- This part holds silicon wafers of 100 to 300 mm (128 g at most) by the middle of their backs and turns them under a sensor.
- Datum: the spindle flange's face, on the axis. The wafer's back lies 5 mm above it.
- Spindle: ground flange Ø33; pilot Ø7.96, 2 mm high, with the vacuum bore in its middle; an O-ring in the flange seals out to radius 6.9.
- Three M2 screws at radius 12.5, 120° apart, each in a steel bush with an M7 x 0.5 outside thread, 4.6 mm long. Nothing may touch the wafer there.
- Vacuum: 41 kPa at the weakest. Drive torque: 0.08 N m. Assume a friction of 0.18.
- Room: lifting cups come within 27.9 mm of the axis. A fixed cover lies 0.5 mm below the datum outside Ø36.
- Clean air; wiped with isopropanol; taken off yearly.
- 150 a year.

Grip decides this part, since the wafer weighs only 1.3 N. At Ø50 the chuck stays 2.9 mm clear of the lifting cups.

Six ring grooves and three radial ones, 1.5 mm wide and 0.6 mm deep, cover about 880 mm² together with the well in the middle. At 41 kPa that gives 36 N. At a mean radius of 16.6 mm, 36 x 0.0166 x 0.18 = 0.108 N m, against the drive's 0.08. The friction is assumed, so this margin needs a test.

The second and third rings stop short of the three bushes. The radial grooves lie midway between the bushes and feed every ring from the Ø3 port.

It is turned from 6061 rod, and the grooves are milled. Both faces are lapped, so the wafer runs parallel to the spindle's flange. Hard anodising gives the soft aluminium a surface that stands wafers and wiping.

The back bears only on the flange's Ø33. Outside that it is relieved by 0.5 mm, which leaves 1 mm over the cover.

The part in build123d (millimetres):

```python
"""Chuck. Grips a SEMI M1 wafer by the middle of its back only, so that the edge runs free through the sensor."""

import math
from build123d import *

UP = (0, 0, 1)
DOWN = (0, 0, -1)
ON_FLOOR = (Align.CENTER, Align.CENTER, Align.MIN)
BROKEN_EDGE = 0.2
CHUCK_D, CHUCK_T = 50, 5
CHUCK_RELIEF = 0.5  # of its back, outside the spindle's flange
PORT_D, WELL_D = 3, 6.5
GROOVE_W = 1.5
GROOVE_DEEP = 0.6
GROOVE_RS = [7.8 + 3.1 * k for k in range(6)]
SPOKE_ANGLE = 95.5
SHORT_GROOVES = {1: 34, 2: 38}  # rings that stop short of the screws: degrees each side of a spoke
BUSH_R, BUSH_ANGLE = 12.5, SPOKE_ANGLE - 60
BUSH_D = 7
FLANGE_D = 33
PILOT_D = 8
PILOT_DEEP = 2.3


def at(point, way=UP, x=None):
    """A place whose z axis points that way."""
    return Plane(origin=point, x_dir=x, z_dir=way).location


def circle_of(radius, count, start=0):
    return [(radius * math.cos(math.radians(start + 360 * k / count)), radius * math.sin(math.radians(start + 360 * k / count))) for k in range(count)]


def boss(points, way, d, length, mode=Mode.ADD):
    with Locations(*[at(point, way) for point in points]):
        Cylinder(d / 2, length, align=ON_FLOOR, mode=mode)


def drill(points, way, d, depth):
    boss(points, way, d, depth, Mode.SUBTRACT)


def level(points, z):
    return [(x, y, z) for x, y in points]


with BuildPart() as part:
    boss([(0, 0, CHUCK_T)], DOWN, CHUCK_D, CHUCK_T - CHUCK_RELIEF)
    chamfer(part.edges().filter_by(GeomType.CIRCLE), BROKEN_EDGE)
    Cylinder(FLANGE_D / 2, CHUCK_RELIEF, align=ON_FLOOR)  # lapped parallel to the face, and clamped on the spindle's ground flange
    with BuildSketch(Plane.XY.offset(CHUCK_T)):
        for ring, radius in reversed(list(enumerate(GROOVE_RS))):
            if ring not in SHORT_GROOVES:
                Circle(radius + GROOVE_W / 2)
                Circle(radius - GROOVE_W / 2, mode=Mode.SUBTRACT)
        for ring, half in SHORT_GROOVES.items():
            with BuildLine(mode=Mode.PRIVATE):
                arc = CenterArc((0, 0), GROOVE_RS[ring], -half, 2 * half)
            with PolarLocations(0, 3, SPOKE_ANGLE):
                SlotArc(arc, GROOVE_W)
        with PolarLocations(GROOVE_RS[-1] / 2, 3, SPOKE_ANGLE):
            Rectangle(GROOVE_RS[-1], GROOVE_W)
        Circle(WELL_D / 2)
    extrude(amount=-GROOVE_DEEP, mode=Mode.SUBTRACT)
    drill([(0, 0, 0)], UP, PORT_D, CHUCK_T)
    drill([(0, 0, 0)], UP, PILOT_D, PILOT_DEEP)
    drill(level(circle_of(BUSH_R, 3, BUSH_ANGLE), 0), UP, BUSH_D, CHUCK_T)

result = part.part
```
